- Connects the piston rod of a robot's counterbalance to a pin on the swinging link arm.
- Datum: centre of a sealed spherical roller bearing, 50 x 90 x 28, held in the eye by press fit and circlip, and greased from outside.
- The 40 mm rod points at that centre. It ends in a shoulder and an M24 x 2 stud 30 mm long, and is screwed tight against the eye.
- With the rod fully in, the cylinder's gland comes within 115 mm of the centre.
- The link arm's face lies 32 mm to one side of the bearing's middle, and the pin's 80 mm flange stands 10 mm out from it.
- Pull: 51 to 63 kN at work, up and down at every cycle, and 95 kN at the relief pressure.
- Dusty hall. 800 a year.

Like any eye under a steady pull, this one needs even metal round the bearing and a stout neck. I flame-cut it from 40 mm S355 plate and bore it. That is as thick as the rod, so the rod's shoulder lands fully on the neck, and it leaves 2 mm to the pin's flange. The torch leaves the neck's end rough and a little slanted, which would bend the stud as it is tightened: I cut the neck 3 mm long and mill it to size, square to its thread.

The outside is 66 mm in radius, which leaves 21 mm round the 90 mm seat. At the side weakened by the grease port about 730 mm² carry half of 95 kN, or 65 MPa. The working pull gives 43 at most. These are means: where the port breaks into the seat, the eye's shape raises them about 2.5 times and the port 3 times more, to some 320 MPa at 63 kN. At 95 kN the port's very edge yields a little, and no more than that. What tires the metal is the swing from 51 to 63 kN, some 60 MPa at that edge, and S355 bears about 100 without end even under so high a mean.

The neck tapers to 56 mm and ends 92 mm from the centre, 23 mm short of the gland. Its M24 x 2 thread is 33 mm deep in a 38 mm hole, so the stud never bottoms, and some 5 mm of metal remain before the bearing's seat. A 6 mm shoulder stops the bearing on one side and a circlip on the other.

The part in build123d (millimetres):

```python
"""Rod eye."""

import math
from functools import cache
from typing import NamedTuple
from build123d import *

CUT = Mode.SUBTRACT
PITCH = {3: 0.5, 4: 0.7, 5: 0.8, 6: 1, 8: 1.25, 10: 1.5, 12: 1.75, 16: 2, 20: 2.5, 24: 3}  # ISO 261 coarse
CORE = {3: 2.5, 4: 3.3, 5: 4.2, 6: 5, 8: 6.8, 10: 8.5, 12: 10.2, 16: 14, 20: 17.5, 24: 21}  # tap drills
POINT = 140  # drill point
LEAD = 0.5  # lead-in chamfer of shafts and seats
HEAVY_PRESS = 0.04  # of pins and rings under a heavy load that swings
STOCK = 3  # the cutters of holes begin so far above the face
DRAFT = 1.5


def level(z=0, x=0, y=0, way=1):
    """A plane that faces up (way 1) or down."""
    return Plane((x, y, z), x_dir=(1, 0, 0), z_dir=(0, 0, way))


def across(y=0, x=0, z=0, way=1):
    """A plane that faces +y (way 1) or -y; in the latter a sketch reads (x, z)."""
    return Plane((x, y, z), x_dir=(1, 0, 0), z_dir=(0, way, 0))


def along(x=0, y=0, z=0, way=1):
    """A plane that faces +x (way 1), where a sketch reads (y, z), or -x."""
    return Plane((x, y, z), x_dir=(0, 1, 0), z_dir=(way, 0, 0))


def taper(height, angle=DRAFT):
    return abs(height) * math.tan(math.radians(angle))


def outline(points):
    """A face through corners (x, y) or (x, y, radius)."""
    spots, ends, edges = [Vector(p[0], p[1]) for p in points], [], []
    for k, (p, here) in enumerate(zip(points, spots)):
        if len(p) < 3 or not p[2]:
            ends.append((here, None, here))
            continue
        back, on = (spots[k - 1] - here).normalized(), (spots[(k + 1) % len(spots)] - here).normalized()
        half = math.acos(back.dot(on)) / 2
        run = p[2] / math.tan(half)
        ends.append((here + back * run, here + (back + on).normalized() * (p[2] / math.sin(half) - p[2]), here + on * run))
    for (a, middle, b), (c, _, _) in zip(ends, ends[1:] + ends[:1]):
        edges += [Edge.make_three_point_arc(a, middle, b)] if middle is not None else []
        edges += [Edge.make_line(b, c)] if (c - b).length > 1e-6 else []
    face = Face(Wire(edges))
    return face if face.normal_at().Z > 0 else -face


def disc(d, x=0, y=0):
    return Face(Wire.make_circle(d / 2, Plane((x, y, 0))))


def spun(profile, on=Plane.XY):
    """The solid that a profile of (radius, height) corners sweeps about the plane's normal."""
    return Solid.revolve(Plane.XZ * outline(profile), 360, Axis.Z).moved(on.location)


def turn(profile, on=Plane.XY, mode=Mode.ADD):
    """Revolves a profile of (radius, height) corners about the plane's normal."""
    revolve(on.location * (Plane.XZ * outline(profile)), Axis(on.origin, on.z_dir), mode=mode)


def pad(sketch, on, height, mode=Mode.ADD):
    """Extrudes one or several faces from a plane."""
    extrude([on.location * face for face in (sketch if isinstance(sketch, list) else [sketch])], height, dir=on.z_dir, mode=mode)


def post(d, z0, z1, edge=0):
    """Profile of a plain round, with chamfered ends."""
    return [(0, z0), (d / 2 - edge, z0), (d / 2, z0 + edge), (d / 2, z1 - edge), (d / 2 - edge, z1), (0, z1)] if edge else [(0, z0), (d / 2, z0), (d / 2, z1), (0, z1)]


def hoop(bore, d, z0, z1, edge=0):
    """Profile of a plain ring, with chamfered ends."""
    a, b = bore / 2, d / 2
    return [(a + edge, z0), (b - edge, z0), (b, z0 + edge), (b, z1 - edge), (b - edge, z1), (a + edge, z1), (a, z1 - edge), (a, z0 + edge)] if edge else [(a, z0), (b, z0), (b, z1), (a, z1)]


class Holes(NamedTuple):
    """Like holes that enter at a face. thread: tapped so deep; sink: a counterbore (d, height) that stands on the face; fine: the pitch of a fine thread."""

    face: Plane
    points: tuple
    d: float
    depth: float
    thread: float = 0
    sink: tuple = None
    ream: bool = False
    point: float = POINT
    fine: float = 0

    @property
    def core(self):
        return self.d - self.fine if self.fine else CORE[self.d]

    def profile(self):
        r = (self.core if self.thread else self.d) / 2
        mouth = [(0, self.sink[1]), (self.sink[0] / 2, self.sink[1]), (self.sink[0] / 2, 0), (self.d / 2, 0)] if self.sink else [(0, STOCK), (self.d / 2, STOCK)]
        tapped = [(self.d / 2, -self.thread), (r, -self.thread)] if self.thread else []
        return [*mouth, *tapped, (r, -self.depth), (0, -self.depth - r / math.tan(math.radians(self.point / 2)))]

    def places(self):
        return [self.face.location * Pos(*p) for p in self.points]


def tapped(face, points, size, thread):
    return Holes(face, points, size, thread + math.ceil(2.5 * PITCH[size]), thread)


def drill(*patterns):
    """Cuts patterns of holes out of the part that is being built."""
    add([bit.moved(place) for holes in patterns for bit in [spun(holes.profile())] for place in holes.places()], mode=CUT)


def seal_lead(d, depth):
    """Profile of the cone at a bore's mouth, at 30 degrees."""
    return [(0, -depth), (d / 2, -depth), (d / 2 + taper(depth, 30), 0), (0, 0)]


class Seat(NamedTuple):
    """A round machined seat: its floor, its diameter, the height of the metal above it, and the rough opening inside it. wall: its side is a fit; spigot: bore is a rim that stays."""

    face: Plane
    d: float
    rise: float = STOCK
    bore: float = 0
    wall: bool = False
    spigot: bool = False


def machine(seats):
    """Cuts seats out of the part that is being built."""
    for seat in seats.values():
        turn(hoop(seat.bore if seat.spigot else max(seat.bore - 4, 0), seat.d, 0, seat.rise + 1), seat.face, CUT)


SPHERICAL = "WS22210"
BEARINGS = {"6004": (20, 42, 12), "6904": (20, 37, 9), "6006": (30, 55, 13), "6008": (40, 68, 15), "6908": (40, 62, 12), "61830": (150, 190, 20), SPHERICAL: (50, 90, 28)}
CIRCLIPS = {"6908": (2, 65, 5.5), SPHERICAL: (3, 93.5, 7.6), "61830": (4, 195, 13.8)}  # DIN 472, behind those bearings: thickness, groove and width
CIRCLIP_PLAY = 0.15


def circlip_groove(kind):
    """Diameter, from and to, counted from the floor of the bearing's seat."""
    (thickness, d, _), width = CIRCLIPS[kind], BEARINGS[kind][2]
    return d, width, width + thickness + CIRCLIP_PLAY


EYE_WIDTH = 40
EYE_BACK = 82
EYE_SHOULDER = 82
ROD_EYE_R = 66
ROD_NECK = 92
NECK_HALF = 28
ROD_THREAD = 24
ROD_PITCH = 2
ROD_STUD = 30
FITTING_STUD = 8
NIPPLES = along(EYE_BACK, z=6), level(ROD_EYE_R, 8)  # faces that the grease nipples enter: the first is for another eye, the second for this one
EYE_CUT = 76  # the bore as the torch leaves it
EYE_SEATS = {
    "shoulder": Seat(across(-EYE_WIDTH / 2 - 0.5), EYE_SHOULDER, EYE_WIDTH + 0.5, EYE_CUT, True),
    "bearing seat": Seat(across(-BEARINGS[SPHERICAL][2] / 2), BEARINGS[SPHERICAL][1] - HEAVY_PRESS, (EYE_WIDTH + BEARINGS[SPHERICAL][2]) / 2, EYE_SHOULDER, True),
}
EYE_SEAT = EYE_SEATS["bearing seat"]
NIPPLE_HOLES = [Holes(face, ((0, 0),), 6, wall + 2, FITTING_STUD + 2) for face, wall in zip(NIPPLES, (EYE_BACK - EYE_SEAT.d / 2, ROD_EYE_R - EYE_SEAT.d / 2))]
NECK_HOLE = Holes(along(ROD_NECK), ((0, 0),), ROD_THREAD, ROD_STUD + 8, ROD_STUD + 3, fine=ROD_PITCH)


def make_eye(sketch, *holes):
    with BuildPart() as eye:
        pad(sketch - disc(EYE_CUT), across(EYE_WIDTH / 2, way=-1), EYE_WIDTH)
        machine(EYE_SEATS)
        turn(post(*circlip_groove(SPHERICAL)), EYE_SEAT.face, CUT)
        turn(seal_lead(EYE_SEAT.d, 2 * LEAD), across(EYE_WIDTH / 2), CUT)
        drill(*holes)
    return eye.part


@cache
def make_rod_eye():
    r = ROD_EYE_R
    return make_eye(outline([(-r, -r, r), (r / 2, -r, 40), (ROD_NECK, -NECK_HALF), (ROD_NECK, NECK_HALF), (r / 2, r, 40), (-r, r, r)]), NECK_HOLE, NIPPLE_HOLES[1])


result = make_rod_eye()
```
